The gripper of a lifting device hangs from a vertical swivel shaft. This part joins the shaft to the gripper's top plate, and lets the gripper be shifted a little so that it hangs plumb.

- Datum: the shaft's axis.
- The shaft's lower end is threaded M24 × 1.5 and takes two thin nuts, 36 mm across flats, one above and one below this part.
- The top plate lies directly under the part. It has an opening 38 mm wide and 60 mm long, in which the lower nut sits.
- Two M8 bolts stand 47 mm each side of the axis, along the opening's length, and slide in the top plate's slots by 4 mm each way.
- The whole load of 1,470 N hangs on it, with people close by.
- Number needed: 40 a year.

This is a short beam: the shaft holds it up in the middle, and the two bolts pull down 47 mm to each side. Each bolt carries 735 N, so the moment at the centre is 34.5 Nm. There the plate is 74 mm wide less a 24.5 mm hole; at 8 mm thick the stress is 65 MPa. S355 gives a factor of five, which I want in a piece that everything hangs on.

The 74 mm width also lets the foot rest on 18 mm of top plate beside the opening on each side. Toward the bolts the moment falls away, so the plate narrows to two tongues that end 12 mm past the bolts' centres. The bolt holes are a plain 9 mm, because the adjustment lies in the plate below.

It is laser cut in one pass and coated.

The model, in CadQuery:

```python
"""Swivel foot."""

import cadquery as cq

CLEAR = {4: 4.5, 5: 5.5, 6: 6.6, 8: 9, 10: 11, 12: 13, 16: 17}  # clearance holes
TRIM_Y = 47
FOOT_T = 8


def mirrored(half):
    """An outline from its right half."""
    return [*half, *[(-c[0], *c[1:]) for c in reversed(half) if c[0]]]


# (x, y, corner radius)
corners = mirrored([(12, -TRIM_Y - 12, 10), (16, -34, 6), (37, -32, 7), (37, 32, 7), (16, 34, 6), (12, TRIM_Y + 12, 10)])

foot = cq.Workplane("XY").polyline([(x, y) for x, y, r in corners]).close().extrude(FOOT_T)
for x, y, r in corners:
    foot = foot.edges("|Z").edges(cq.selectors.NearestToPointSelector((x, y, FOOT_T / 2))).fillet(r)

foot = (
    foot.faces(">Z")
    .workplane(origin=(0, 0, 0))
    .hole(2 * 12.25)
    .rarray(1, 2 * TRIM_Y, 1, 2)
    .hole(CLEAR[8])
)

result = foot
```
